A carer turns this piece by hand to open or shut the air to one digit of an exercise glove, and must see from its position which it is. Someone will force it, so it has to survive 0.5 N m.

Datum is the crossing of the air way and the barrel's upright axis. The acetal barrel is 10.4 mm in diameter, reaches 6 mm up and down, and has a 7 mm bore. Its top rim has two opposite notches, 2.1 mm deep and 135 degrees long, starting 22.5 degrees before the line square to the air way. The air way is 2.2 mm.

A silicone sleeve, 5.4 mm in bore, 1 mm thick and 5.8 high, seals between barrel and plug and must turn with the plug; its two ports are 3.4 mm. A polypropylene cap closes the plug from below: its 3.3 mm pin is welded 1.3 mm deep, and its shoulder seats 3.7 mm below the datum. 100,000 a year.

Polypropylene welds to the cap and turns freely in acetal, so I mould the plug in it. The wings span 24 mm and lie along the tube when air flows, so the setting shows at a glance.

Two 45 degree lugs under the hub run in the 135 degree notches and leave a quarter turn. At 0.5 N m each lug takes about 58 N on 2.8 mm2, or 20 MPa, and the thin stem below is spared.

The stem is 5.4 mm, which squeezes the 1 mm sleeve to 0.8 mm in the barrel. Collars 0.4 mm high round the two ports key the sleeve to it. Above the sleeve a 6.8 mm journal guides the plug in the bore, and the hub stands 0.2 mm clear of the rim.

A 3 mm hollow runs up from below into the hub. It keeps the stem's wall at 1.2 mm and takes the cap's pin with 0.3 mm of interference for the weld.

The part in CadQuery (millimetres):

```python
"""Valve plug. Open with the wings along the tube. Collars round its two ports key the seal to it."""

import math
import cadquery as cq

DRAFT = 1
PLAY = 0.2                    # between mouldings, twice their tolerance
BARB_BORE = 2.2
BARREL_D, BARREL_H = 10.4, 12
BARREL_BORE, STEM_D, STEM_DRAFT, WAIST_H, PLUG_CORE = 7, 5.4, 0.6, 7.4, 3
KEY_D = 3.4
KEY_H = 0.4
WING_SPAN, WING_W, WING_H, HUB_H = 24, 4, 4.5, 6
STOP_H = 2.1
STOP_ARC = 45


def drafted(d, height):
    """A bore or stem of this diameter at its middle, widest at the top. Both lean alike, so the seal is squeezed evenly."""
    lean = height / 2 * math.tan(math.radians(STEM_DRAFT))
    return (
        cq.Workplane("XY", origin=(0, 0, -height / 2))
        .circle(d / 2 - lean)
        .extrude(height, taper=-STEM_DRAFT)
    )


def plug_core():
    """The hollow of the plug, from the end of its stem up into the hub"""
    return (
        cq.Workplane("XY", origin=(0, 0, -WAIST_H / 2))
        .circle(PLUG_CORE / 2)
        .extrude(WAIST_H / 2 + BARREL_H / 2 + HUB_H - 1.6, taper=STEM_DRAFT)
    )


def wing_outline(plane, lean):
    """The hub's circle and the two wings, with rounded corners between them"""
    r, w, f = BARREL_D / 2 - lean, WING_W / 2 - lean, 3 + lean
    tip = WING_SPAN / 2 - lean
    y = math.sqrt((r + f) ** 2 - (w + f) ** 2)
    a, b = (w + f) * r / (r + f), y * r / (r + f)
    return (
        plane.moveTo(a, -b)
        .threePointArc((r, 0), (a, b))
        .tangentArcPoint((w, y), relative=False)
        .lineTo(w, tip - w)
        .threePointArc((0, tip), (-w, tip - w))
        .lineTo(-w, y)
        .tangentArcPoint((-a, b), relative=False)
        .threePointArc((-r, 0), (-a, -b))
        .tangentArcPoint((-w, -y), relative=False)
        .lineTo(-w, w - tip)
        .threePointArc((0, -tip), (w, w - tip))
        .lineTo(w, -y)
        .tangentArcPoint((a, -b), relative=False)
        .close()
    )


under = BARREL_H / 2 + PLAY
top = under + HUB_H

collars = (
    cq.Workplane("XZ")
    .circle(KEY_D / 2)
    .extrude(BARREL_D / 2, both=True)
    .intersect(cq.Workplane("XY").circle(STEM_D / 2 + KEY_H).extrude(WAIST_H / 2, both=True))
)

wings = wing_outline(cq.Workplane("XY", origin=(0, 0, top - WING_H)), 0)
wings = wing_outline(wings.workplane(offset=WING_H), 0.2).loft(ruled=True)
wings = wings.faces(">Z").edges().fillet(0.8)

hub = (
    cq.Workplane("XY", origin=(0, 0, under))
    .circle(BARREL_D / 2 - 0.1)
    .extrude(HUB_H - WING_H, taper=-DRAFT)
)

neck_h = under - WAIST_H / 2
neck = (
    cq.Workplane("XY", origin=(0, 0, WAIST_H / 2))
    .circle(BARREL_BORE / 2 - PLAY / 2 - neck_h * math.tan(math.radians(DRAFT)))
    .extrude(neck_h, taper=-DRAFT)
)

stop_r = BARREL_D / 2 - 0.15
stop_x = stop_r * math.cos(math.radians(STOP_ARC / 2))
stop_y = stop_r * math.sin(math.radians(STOP_ARC / 2))
stop = (
    cq.Workplane("XY", origin=(0, 0, under - STOP_H))
    .lineTo(stop_x, -stop_y)
    .threePointArc((stop_r, 0), (stop_x, stop_y))
    .close()
    .extrude(STOP_H)
)

plug = (
    wings.union(hub)
    .union(neck)
    .union(drafted(STEM_D, WAIST_H))
    .union(collars)
    .union(stop)
    .union(stop.rotate((0, 0, 0), (0, 0, 1), 180))
    .cut(cq.Workplane("XZ").circle(BARB_BORE / 2).extrude(BARREL_D / 2, both=True))
    .cut(plug_core())
)

result = plug
```
